The robot seems to hold its tray on open palms. It doesn't: steel inside does the carrying, and the hand only has to look right and hide it. Make the left one, palm up, fingers forward, thumb outward; 150 a year, painted white.

Datum: the forearm tube's axis at the wrist.

- The tube is 19.05 mm across and runs on 103 mm past the wrist.
- On top of it, from 33 to 103 mm ahead, is a welded block 12.7 mm wide that reaches the tray's underside, 28 mm above the axis. Allow 4 mm for the weld on each side and at the front.
- A cable leaves the tube upward, 24 mm ahead.
- The arm's cover ends at the wrist with an oval opening, 36 wide and 32 high.

The hand is fitted last, from the front.

Fingers and a thumb at 150 a year call for printing: PETG, then filled and painted. The palm is cut flat at 28 mm, level with the tray's underside, which makes it touch the tray like a real hand and gives the print its base.

To slide on from the front, the hand has a 19.45 mm bore for the tube and, above it, a slot 20.7 mm wide that runs out through the wrist. The slot passes the block with 4 mm for the weld at each side, and lets the cable out. Both end 107 mm ahead, 4 mm beyond the steel.

A 16 mm oval spigot fills the cover's opening with 0.25 mm all round for adhesive. The hand is bonded to cover and tube.

Four fingers of 9 mm radius end 160 to 182 mm from the wrist, each at its own length. Their tops lie 0.5 mm below the palm.

The model, in CadQuery:

```python
"""Left hand. Palm up; the origin lies on the support's axis at the wrist."""

import math
import cadquery as cq

FOREARM_Z = 952
ARM_WALL = 3
WRIST_Y = -235
ARM = [(-14, 32, 35), (0, 32, 35), (80, 32, 34), (147, 31, 33), (218, 31, 32), (290, 28, 28), (340, 24, 24), (386, 21, 19), (424, 21, 19)]  # (run from the top, half width, half depth)
PALM = [(0, 21, 19, 19, 2), (14, 23, 20, 19, 2.1), (40, 34, 30, 18, 2.8), (75, 40, 31, 17, 3.2), (108, 41, 30, 13, 3.4), (124, 39, 29, -6, 3.4)]  # (run from the wrist, half width, up, down, fullness)
FINGERS = [(-29, 160), (-10, 176), (10, 182), (29, 174)]  # (across, tip from the wrist)
FINGER_R, HAND_SPIGOT = 9, 16
THUMB = ((22, 42), (52, 78), (57, 108))  # (across, run) of root, joint and tip
CARRIER_Z = 980
SUPPORT_D = 19.05
SUPPORT_END = -338
SUPPORT_SEAT, RISER_WELD = SUPPORT_D + 0.4, 4  # printed bores, bonded on the tube where it is bare; room for the riser's fillets
RISER_W = 12.7
RISER_L = 70
RISER_Y = -303


def through(rows, count):
    """Rows at even steps, on curves that pass through the given ones and never overshoot them."""
    steps = [math.hypot(b[0] - a[0], max(abs(v - u) for u, v in zip(a[1:4], b[1:4]))) for a, b in zip(rows, rows[1:])]
    rates = [[(v - u) / h for u, v in zip(a, b)] for a, b, h in zip(rows, rows[1:], steps)]
    slopes = [rates[0], *([2 * p * q / (p + q) if p * q > 0 else 0 for p, q in zip(a, b)] for a, b in zip(rates, rates[1:])), rates[-1]]
    out = []
    for i in range(count):
        s, k = i * sum(steps) / (count - 1), 0
        while k < len(steps) - 1 and s > steps[k]:
            s, k = s - steps[k], k + 1
        t, h = s / steps[k], steps[k]
        out.append([(1 + 2 * t) * (1 - t) ** 2 * a + t * (1 - t) ** 2 * h * p + t * t * (3 - 2 * t) * b + t * t * (t - 1) * h * q
                    for a, b, p, q in zip(rows[k], rows[k + 1], slopes[k], slopes[k + 1])])
    return out


def oval(z, half, front, back, fullness, count=32):
    """Points round a section: round at the sides, and flatter at front and back."""
    points = []
    for k in range(count):
        c, s, r = -math.sin(k * math.tau / count), math.cos(k * math.tau / count), 1
        for _ in range(20):
            r /= (abs(r * c) ** fullness + (r * s) ** 2) ** (1 / fullness)
        points.append(cq.Vector(half * r * c, (back if s > 0 else front) * r * s, z))
    return points


def lofted(rings):
    """A smooth solid through rings of points."""
    return cq.Solid.makeLoft([
        cq.Wire.assembleEdges([cq.Edge.makeSpline(ring, periodic=True, parameters=list(range(len(ring) + 1)))])
        for ring in rings
    ])


UP = cq.Vector(0, 0, 1)


def capsule(start, end, radius):
    """A level rod with round ends, centred on start and end."""
    run = end - start
    length, d = run.Length, radius * math.sqrt(0.5)
    return (
        cq.Workplane(cq.Plane(origin=start, xDir=UP, normal=UP.cross(run)))
        .moveTo(0, -radius)
        .threePointArc((d, -d), (radius, 0))
        .lineTo(radius, length)
        .threePointArc((d, length + d), (0, length + radius))
        .close()
        .revolve(360, (0, 0), (0, 1))
    )


top = CARRIER_Z - FOREARM_Z
rings = [[cq.Vector(p.x, -p.z, p.y) for p in oval(run, half, down, up, fullness, 24)] for run, half, up, down, fullness in through(PALM, 14)]
hand = cq.Workplane(obj=lofted(rings))

for across, tip in FINGERS:
    z = top - FINGER_R - 0.5
    hand = hand.union(capsule(cq.Vector(across, -PALM[-2][0] - FINGER_R, z), cq.Vector(across, -tip + FINGER_R, z), FINGER_R))

for (a, b), radius in zip(zip(THUMB, THUMB[1:]), (FINGER_R + 2, FINGER_R)):
    start, end = (cq.Vector(x, -run, top - FINGER_R - 4) for x, run in (a, b))
    hand = hand.union(capsule(start, end, radius))

hand = hand.intersect(
    cq.Workplane("XY", origin=(0, 0, -50)).box(1200, 1200, top + 50, centered=(True, True, False))
)

# spigot in the wrist
hand = hand.union(
    cq.Workplane("XZ")
    .ellipse(ARM[-1][1] - ARM_WALL - 0.25, ARM[-1][2] - ARM_WALL - 0.25)
    .extrude(-HAND_SPIGOT)
)
hand = hand.cut(
    cq.Workplane("XZ")
    .workplane(offset=-HAND_SPIGOT)
    .circle(SUPPORT_SEAT / 2)
    .extrude(HAND_SPIGOT + WRIST_Y - SUPPORT_END + RISER_WELD)
)

# slot for the riser with its welds, and for the lead
hand = hand.cut(
    cq.Workplane("XY", origin=(0, RISER_Y - RISER_L / 2 - RISER_WELD - WRIST_Y, 0))
    .box(RISER_W + 2 * RISER_WELD, 200, top, centered=(True, False, False))
)

result = hand
```
